A pusher bolt with an M3 x 0.5 thread is screwed into the end of a 6 mm piston rod and has to stay put under repeated knocks. This nut locks it by jamming against the rod's end. Measured from that end, the bolt's shank is free for 2.55 mm before a thicker neck of 4.5 mm begins, and the last 0.5 mm before the neck has no full thread. The bolt's head is a 7 mm hexagon, and fitters should need only one spanner size for the two, while another spanner holds the rod. Air force reaches 113 N. Indoor use, bare metal. One goes on each of 5,000 cylinders a year, and sister models bring the total to tens of thousands.

With tens of thousands a year, cold heading in 304 wastes little metal: the blank is upset, dimpled from both faces, trimmed to a hexagon and pierced, then tapped M3. The stainless needs no plating.

The hexagon is 7 mm across flats, to share the bolt's spanner. It also covers the whole end of the 6 mm rod.

Height is 2.3 mm. That uses most of the 2.55 mm between rod and neck, and the last 0.25 mm makes sure that the nut jams on the rod and not on the neck. Each countersink opens to 3.4 mm and runs 0.45 mm deep before it meets the 2.5 mm core, so 1.4 mm is left between them, nearly three pitches of full thread. Both faces have 30 degree chamfers on the corners and a 0.2 mm countersink at the thread, so the nut can go on either way round.

CAD program (CadQuery, mm):

```python
"""Lock nut."""

import math
import cadquery as cq

EDGE = 0.2  # broken edges
ROD_THREAD = 3  # M3 x 0.5
TIP_FLATS = 7
LOCK_NUT_H = 2.3
HEX_BLANK_D = 8.4  # before it is trimmed
HEX_CHAMFER_ANGLE = 30


def hex_blank_profile(height):
    """Half the section of a hexagon's round blank, with both faces chamfered down to the flats."""
    flat, corner = TIP_FLATS / 2, HEX_BLANK_D / 2
    drop = (corner - flat) * math.tan(math.radians(HEX_CHAMFER_ANGLE))
    return [(0, 0), (flat, 0), (corner, drop), (corner, height - drop), (flat, height), (0, height)]


blank = cq.Workplane("XZ").polyline(hex_blank_profile(LOCK_NUT_H)).close().revolve(360, (0, 0, 0), (0, 1, 0))

nut = (
    cq.Workplane("XY")
    .polygon(6, TIP_FLATS / math.cos(math.radians(30)))
    .circle(ROD_THREAD / 2)
    .extrude(LOCK_NUT_H)
    .edges("%CIRCLE")
    .chamfer(EDGE)
    .intersect(blank)
)

result = nut
```
